Design the floor under a rover's battery box. It screws up against the frame's underside. Datum is the box's middle, +y toward the other box, in mm.

- Frame: 340 × 240 outside, with slots for M5 nuts along x = ±160 and y = ±110.
- Drives: one under each side. Its bracket lies against the frame from y = −104.5 to −59.5. The motor reaches in to x = ±110, its top 3.6 below the frame, and its leads rise at the inner end.
- Battery: 2.2 kg, 151 along x by 65, centred at (−48, 53). A 20 wide strap goes round it at x = −40. M3 end stops stand at x = −126.75 and 30.75, y = 33 and 73.
- Circuit board: M3 standoffs at x = 57.5 and 92.5, y = 3.5 and 38.5.

Steps triple the weight. Dry use, 100 a year.

The floor holds a battery and a live board, so an insulating sheet suits it: clear acrylic, 4 mm thick, laser-cut with all its holes in one setting.

At 4 mm it would reach 0.4 mm below the motors' tops and foul the brackets, so both corners at the drive end are cut away, 75 mm across by 64 mm along. The cut clears the bracket by 3.5 mm. It also reaches 15 mm beyond the motor's inner end, so the leads come up freely. All corners are rounded to 3 mm, so the notch has no sharp inner corner to crack from.

Eight M5 screws hold it, two in each cross rail and two in each side rail, those on the sides placed clear of the notches. At a step the battery weighs 2.2 × 9.81 × 3 = 65 N, or 8 N a screw if shared evenly.

The strap's slots are 4 mm wide, with their inner edges in line with the battery's sides, so the strap pulls straight down.

CAD program (OpenSCAD, mm):

```openscad
// Rear floor. BATTERY_AT, STRAP_X and REAR_DRIVER_AT are measured from midway between the two boxes, with +x and +y opposite to the floor's.

$fn = 96;

PROFILE = 20;
LONG_L = 300;
SHORT_L = 200;
BOX_W = LONG_L + 2 * PROFILE;
BOX_L = SHORT_L + 2 * PROFILE;
PANEL_T = 4;
JOINT_T = 6;  // the joint panels close the ends where the two boxes face each other
PANEL_R = 1.5;
PANEL_PITCH = 100;  // between the two screws of each edge
NOTCH_W = 75;  // the floor's corners clear the motors and pass their leads
NOTCH_L = 64;
FLOOR_SCREW_Y = 35;  // first screw of a side, from the joint end's rail
CLEAR_M3 = 3.4;  // ISO 273 clearance holes
CLEAR_M5 = 5.5;
TURNTABLE_H = 8;
SPACER_T = 1;
GAP = TURNTABLE_H + 2 * SPACER_T;  // between the joint panels, which lean toward each other under load
BATTERY_L = 151;
BATTERY_W = 65;
BATTERY_AT = [48, 78];
POST_PITCH = 40;  // two standoffs at each end keep it from sliding
POST_PLAY = 0.5;
STRAP_W = 20;
STRAP_X = 40;
STRAP_SLOT = 4;
STANDOFF_AF = 5.5;
DRIVER_HOLE_PITCH = 35;
REAR_DRIVER_AT = [-75, 110];
DRIVER_HOLES = [for (sx = [-1, 1], sy = [-1, 1]) [sx, sy] * DRIVER_HOLE_PITCH / 2];
BOX_Y = -(GAP / 2 + JOINT_T + BOX_L / 2);
RAIL_X = (BOX_W - PROFILE) / 2;
RAIL_Y = (BOX_L - PROFILE) / 2;
FLOOR_HOLES = concat(
    [for (a = [-1, 1], b = [-1, 1]) [a * PANEL_PITCH / 2, b * RAIL_Y]],
    [for (a = [-1, 1], k = [0, 1]) [a * RAIL_X, RAIL_Y - FLOOR_SCREW_Y - k * PANEL_PITCH]]
);
BATTERY_POSTS = [for (a = [-1, 1], b = [-1, 1])
    BATTERY_AT + [a * ((BATTERY_L + STANDOFF_AF) / 2 + POST_PLAY), b * POST_PITCH / 2]];
REAR_SEATS = concat([for (hole = DRIVER_HOLES) REAR_DRIVER_AT + hole], BATTERY_POSTS);

module holes(points, d) {
    for (p = points)
        translate(p) circle(d = d);
}

module strap_slot() {
    hull()
        for (side = [-1, 1])
            translate([side * STRAP_W / 2, 0]) circle(d = STRAP_SLOT);
}

module outline() {
    r = 2 * PANEL_R;
    // rounds the inner and outer corners alike
    offset(r = r) offset(r = -2 * r) offset(delta = r)
        union() {
            translate([-BOX_W / 2, NOTCH_L - BOX_L / 2])
                square([BOX_W, BOX_L - NOTCH_L]);
            square([BOX_W - 2 * NOTCH_W, BOX_L], center = true);
        }
}

// About the box's middle, with the joint end toward +y.
module rear_floor() {
    linear_extrude(PANEL_T)
        difference() {
            outline();
            holes(FLOOR_HOLES, CLEAR_M5);
            translate([0, -BOX_Y]) rotate(180) {
                holes(REAR_SEATS, CLEAR_M3);
                for (side = [-1, 1])
                    translate([STRAP_X, BATTERY_AT[1] + side * (BATTERY_W + STRAP_SLOT) / 2])
                        strap_slot();
            }
        }
}

rear_floor();
```
